Between a robot's roll bearing and its aluminium fork there's a 15 mm gap on the shaft. We need a ring there, 3,000 a year, that does two jobs: pass the clamping force and give the grease seal something to run on.

Measure forward from the bearing's face. The shaft is 90 mm. The bearing's inner ring is about 96 across at its face, and beyond that comes the outer ring, which stands still. The fork's flat face is at 15. A lip seal 100 × 112 × 6 sits in a fixed retainer from 7 to 13, and the retainer's bore is 101. The retainer is screwed on with its seal first, then the ring is pushed in under the lip, bearing end first, so the lip has to survive that. Eight screws clamp the stack with 96 kN in all. The joint turns at up to 410°/s, back and forth all day, in grease.

A lip rubbing the same few millimetres all day would groove soft steel, so I turn this from 42CrMo4 tube, harden it to 50 HRC and grind it inside and out. Hardening warps the end faces as well, so they're ground too, parallel within 0.01 mm. Oil keeps it from rusting.

The outside is 100 for the seal, but at the bearing end it's only 96 for the first millimetre, so it presses on the inner ring and never touches the outer one. From there a cone opens to 100 at 5 mm. That cone also has to lift the seal's lip when the ring slides in, and a lip wants 30° at most: 2 mm out over 4 mm along is 27°, where a cone that ended at 3 mm would stand at 45°. A sharp corner at its top would cut the lip, so it's rounded to 1 mm, and polished after the grinding, which could leave a new edge there. The rounding ends at 5.2 and the seal only starts at 7, so there's room.

The narrow end has the least metal: between 96 and the chamfered bore, 91 across, there are about 730 mm², so 96 kN gives 132 MPa. At the fork the face is 99 mm across inside its chamfer, which brings that down to about 81 MPa on the aluminium. The bore is 0.04 mm over the shaft, so the ring slides on by hand and seats flat.

CAD program (CadQuery, mm):

```python
"""Seal ring."""

import cadquery as cq

LEAD_IN = 0.5
PLAY = 0.02
BARREL_X = 230
ROLL_BEARING = (90, 106, 8)
ROLL_SEAL = (100, 112, 6)
SHAFT_SHOULDER = 96
COLLAR_X = 245
CONE_END, CONE_ROUND = 5, 1  # the cone lifts the seal's lip at 27 degrees; the corner at its top is rounded, and polished after grinding

SEAL_RING_L = COLLAR_X - BARREL_X
SEAL_RING = [(ROLL_BEARING[0] / 2 + PLAY, 0), (SHAFT_SHOULDER / 2, 0), (SHAFT_SHOULDER / 2, 1), (ROLL_SEAL[0] / 2, CONE_END), (ROLL_SEAL[0] / 2, SEAL_RING_L),
             (ROLL_BEARING[0] / 2 + PLAY, SEAL_RING_L)]

sleeve = (
    cq.Workplane("XZ")
    .polyline(SEAL_RING)
    .close()
    .revolve(360, (0, 0), (0, 1))
    .edges(cq.selectors.NearestToPointSelector((0, 0, CONE_END)))
    .fillet(CONE_ROUND)
    .faces(">Z")
    .edges()
    .chamfer(LEAD_IN)
    .faces("<Z")
    .edges(cq.selectors.RadiusNthSelector(0))
    .chamfer(LEAD_IN)
)

result = sleeve
```
